- Closes the outboard side of a robot vacuum's swinging wheel gearbox, carries the arm's outer pivot and takes its spring.
- Datum: pivot axis and joint face; x toward the axle, y up, z outboard.
- Gear case: outline radius 14 at the pivot and 19 at x 56.45; a tongue 1.2 high, 1.05 inside the outline, cut away 7.2 wide round each screw; screw pilots at (14, ±11) and (47, ±14.3).
- Gears reach z 5.1. Their 2 mm steel pins, at x 10.75, 23.75 and 39.65, end at z 7, as does the 4 mm axle, which turns at 82 rpm.
- Wheel housing: an 8.3 mm pivot seat from z 8.2 to 10.2.
- Spring: 9.2 N, hooked 28 mm from the pivot, 105.6° from x, at z 5.45. The same limb stops the arm after 23° and works a switch.
- Hair and grit outside, grease inside.
- 60,000 a year.

This cover is a lid, a bearing and a lever at once. Acetal suits all three: it runs against steel and against the housing with little friction, and it creeps little under a steady spring. It is moulded in one piece.

The inner face lies at z 5.4, which leaves the gears 0.3 mm. Blind sockets of 2.06 mm hold the pins, with 0.4 mm chamfers because the cover finds all three at once. The axle runs in a 4.3 mm hole. Right through the wall, that hole would leave an open ring 0.15 mm wide round the axle, where grit gets in and grease gets out. So it ends at z 7.35, under an 8 mm boss that rises to z 7.85 like the caps of the pins' sockets. The axle can shift 0.3 mm outward before its gear meets the cover, and its end then still clears the hole's floor by 0.05 mm; if tolerances use that up, the steel end turns slowly on acetal, which does no harm. A rebate takes the case's tongue, so hair meets a step instead of a straight gap.

The horn is 8 mm wide and 3.5 mm thick. Where it leaves the rim, 14 mm from the spring, the stress is 9.2 × 14 / (3.5 × 8² / 6) = 3.5 MPa, low enough for a constant load. The pivot is an 8 mm stub, cored out to keep its wall even. Screw heads sink into 4.8 mm wells, clear of the housing.

The model, in build123d:

```python
"""Left arm cover. Here z starts at the gear case's inboard face, so the joint face lies at z 7."""

import math
from build123d import *

WALL = 2  # shells
THIN = 1.8  # cases and covers
DRAFT, CASE_DRAFT = 0.6, 1  # tall walls, small cases
INSIDE_R = WALL / 2
PLAY = 0.3  # on the diameter of moulded pivots
SMALL_CLEAR = 2.5
PIN_SOCKET = 2.06
PIN_CAP = 0.65  # the bosses that close the pins' sockets and the axle's hole
LEAD_IN, SOCKET_LEAD_IN = 0.3, 0.4  # chamfers at the mouths of bores, and of the sockets that find their pins blind
PINION_TEETH = 13
STAGES = [(0.5, 30), (0.5, 39), (0.6, 40), (0.7, 35)]  # module and teeth of each stage's wheel; a spur first stage
CENTRES = [module * (teeth + PINION_TEETH) / 2 for module, teeth in STAGES]
GEAR_ROOM = 10.6
THRUST_RING = 3.6
GATE_GROOVE, GATE_GROOVE_D = 0.5, 8  # in the wall that the gate's stub runs past
TYRE_D = 70
PIVOT_Z = 39
ARM = sum(CENTRES)
ARM_TILT = math.degrees(math.asin((PIVOT_Z - TYRE_D / 2) / ARM))
DROP = 23  # degrees
CASE_SEAM = 7
CASE_NOSE_R = 14
CASE_TAIL_R = 19
ARM_GROOVES = [(41, 17.3, 1.4), (35, 16.8, 0.7)]  # along the arm, floor and width
CASE_W = GEAR_ROOM + 2 * THIN
CASE_SCREWS = [(14, 11), (14, -11), (47, 14.3), (47, -14.3)]
GEAR_PINS = [(sum(CENTRES[:k]), 0) for k in (1, 2, 3)]
STUB_D = 8
AXLE_D = 4
AXLE_BOSS, AXLE_SINK = 8, 0.15  # the boss over the axle's hole, and how far the hole runs into it
HORN, HORN_W, HORN_T = 28, 8, 3.5


def polar(radius, angle, about=(0, 0)):
    return about[0] + radius * math.cos(math.radians(angle)), about[1] + radius * math.sin(math.radians(angle))


def circle(d, at=(0, 0)):
    return Face(Wire.make_circle(d / 2, Plane(origin=at)))


def circles(d, points):
    return [circle(d, p[:2]) for p in points]


def poly(*points):
    """A closed outline; a third number at a corner is its radius."""
    with BuildSketch(mode=Mode.PRIVATE) as outline:
        with BuildLine():
            corners = [Vector(p[:2]) for p in points]
            ends = []
            for k, p in enumerate(points):
                back, on = (corners[k - 1] - corners[k]).normalized(), (corners[(k + 1) % len(points)] - corners[k]).normalized()
                setback = (p[2] if len(p) > 2 else 0) / math.tan(math.radians(back.get_angle(on)) / 2)
                ends.append((corners[k] + back * setback, corners[k] + on * setback))
                if setback:
                    TangentArc(*ends[-1], tangent=-back)
            for k in range(len(points)):
                if (ends[k][0] - ends[k - 1][1]).length > 1e-6:
                    Line(ends[k - 1][1], ends[k][0])
        make_face()
    face = outline.sketch.face()
    return face if face.normal_at().Z > 0 else -face


def rect(x0, x1, y0, y1, r=0):
    return poly((x0, y0, r), (x1, y0, r), (x1, y1, r), (x0, y1, r))


def hull(*discs):
    """The outline that a band takes round discs (x, y, radius), which are listed anticlockwise."""
    runs = []
    for (x0, y0, r0), (x1, y1, r1) in zip(discs, discs[1:] + discs[:1]):
        out = math.degrees(math.atan2(y1 - y0, x1 - x0) - math.acos((r0 - r1) / math.hypot(x1 - x0, y1 - y0)))
        runs.append((polar(r0, out, (x0, y0)), polar(r1, out, (x1, y1)), out))
    edges = []
    for k, (x, y, r) in enumerate(discs):
        middle = runs[k - 1][2] + (runs[k][2] - runs[k - 1][2]) % 360 / 2
        edges += [Edge.make_three_point_arc(runs[k - 1][1], polar(r, middle, (x, y)), runs[k][0]), Edge.make_line(*runs[k][:2])]
    return Face(Wire(edges))


def slot(a, b, width):
    return hull((*a, width / 2), (*b, width / 2))


def inset(outline, by):
    """The outline moved inward."""
    face = Face(outline.outer_wire().offset_2d(-by, kind=Kind.INTERSECTION))
    return face if face.normal_at().Z > 0 else -face


def prism(outline, z0, z1, draft=DRAFT, on=Plane.XY):
    """The outline stands at z0 and is drawn to z1; it narrows on the way by the draft (a negative one widens it)."""
    solids = []
    for face in [f for each in (outline if isinstance(outline, list) else [outline]) for f in each.faces()]:
        solid = Solid.extrude(face.moved(Location((0, 0, z0))), (0, 0, z1 - z0))
        if draft:
            walls = [f for f in solid.faces() if abs(f.normal_at().Z) < 0.5]
            solid = solid.draft(walls, Plane(origin=(0, 0, z0), z_dir=(0, 0, z1 - z0)), draft)
        solids.append(solid.moved(on.location))
    return solids if len(solids) > 1 else solids[0]


def pad(outline, z0, z1, draft=DRAFT, on=Plane.XY):
    add(prism(outline, z0, z1, draft, on))


def pocket(outline, z0, z1, draft=DRAFT, on=Plane.XY):
    add(prism(outline, z0, z1, draft, on), mode=Mode.SUBTRACT)


def level(edges, z):
    """Those that lie flat at that height."""
    return [edge for edge in edges if all(abs((edge @ t).Z - z) < 1e-3 for t in (0, 0.5, 1))]


def blunt(solid, z, r):
    """Rounds the rim of its flat end at that height."""
    return solid.fillet(r, level(solid.edges(), z))


def basin(outline, mouth, floor, r=INSIDE_R, draft=DRAFT):
    """A pocket whose walls meet its floor in a radius."""
    add(blunt(prism(outline, mouth, floor, draft), floor, r), mode=Mode.SUBTRACT)


def holes(d, points, z0, z1, on=Plane.XY):
    pocket(circles(d, points), z0, z1, 0, on)


def spun(*profile, at=(0, 0)):
    """A body of revolution about an upright axis, from its half section (radius, z, corner radius)."""
    return Solid.revolve(poly(*profile).moved(Plane.XZ.location), 360, Axis.Z).moved(Location(at))


def turned(*profile, at=(0, 0), mode=Mode.ADD):
    add(spun(*profile, at=at), mode=mode)


def lead_in(d, points, mouth, toward, size=LEAD_IN):
    """Chamfers the mouths of bores, which run from there toward that height."""
    end = mouth + math.copysign(size, toward - mouth)
    for at in points:
        turned((0, mouth), (d / 2 + size, mouth), (d / 2, end), (0, end), at=at, mode=Mode.SUBTRACT)


def sockets(points, inner, outer):
    """Blind seats for gear pins, through a wall from its inner to its outer face."""
    pad(circles(6, points), outer, outer + math.copysign(PIN_CAP, outer - inner), 0)
    holes(PIN_SOCKET, points, inner, outer + math.copysign(0.05, outer - inner))
    lead_in(PIN_SOCKET, points, inner, outer, SOCKET_LEAD_IN)


def gate_grooves(points, inner, outer):
    """Round a pin's thrust face, they clear the gate on the end of its gear."""
    pocket([circle(GATE_GROOVE_D, at) - circle(THRUST_RING, at) for at in points], inner, inner + math.copysign(GATE_GROOVE, outer - inner), 0)


def arm_outline():
    return hull((0, 0, CASE_NOSE_R), (ARM, 0, CASE_TAIL_R))


def arm_grooves():
    return [rect(x - w / 2, x + w / 2, side * y, side * (y + 2)) for x, y, w in ARM_GROOVES for side in (1, -1)]


def horn_outline(side):
    return slot((0, 0), polar(HORN, side * (90 + DROP / 2 + ARM_TILT)), HORN_W)


side = 1

with BuildPart() as cover:
    pad(arm_outline(), CASE_SEAM, CASE_W, CASE_DRAFT)
    pocket(arm_grooves(), CASE_SEAM, CASE_W, -CASE_DRAFT)
    pad(horn_outline(side), CASE_W - HORN_T, CASE_W)  # the spring pulls here
    basin(inset(arm_outline(), WALL), CASE_SEAM, CASE_W - THIN, THIN / 2, CASE_DRAFT)
    pocket(inset(arm_outline(), 0.95), CASE_SEAM, CASE_SEAM + 1.4, 0)
    pad(circles(6.8, CASE_SCREWS), CASE_W - 1, CASE_SEAM)
    pad(circle(STUB_D), CASE_W, CASE_W + 3, 0)  # the arm's outer pivot
    pocket(circle(STUB_D - 3.4), CASE_W + 3, CASE_W, 0)
    pocket(circles(4.8, CASE_SCREWS), CASE_W, CASE_SEAM + 1.6)
    holes(SMALL_CLEAR, CASE_SCREWS, CASE_SEAM, CASE_W)
    sockets(GEAR_PINS, CASE_W - THIN, CASE_W)
    gate_grooves(GEAR_PINS[::2], CASE_W - THIN, CASE_W)
    pad(circle(AXLE_BOSS, (ARM, 0)), CASE_W, CASE_W + PIN_CAP, 0)  # keeps grit out and grease in
    holes(AXLE_D + PLAY, [(ARM, 0)], CASE_SEAM, CASE_W + AXLE_SINK)
    lead_in(AXLE_D + PLAY, [(ARM, 0)], CASE_W - THIN, CASE_W)
    pocket(circle(3, polar(HORN, side * (90 + DROP / 2 + ARM_TILT))), CASE_W, CASE_SEAM)

result = cover.part
```
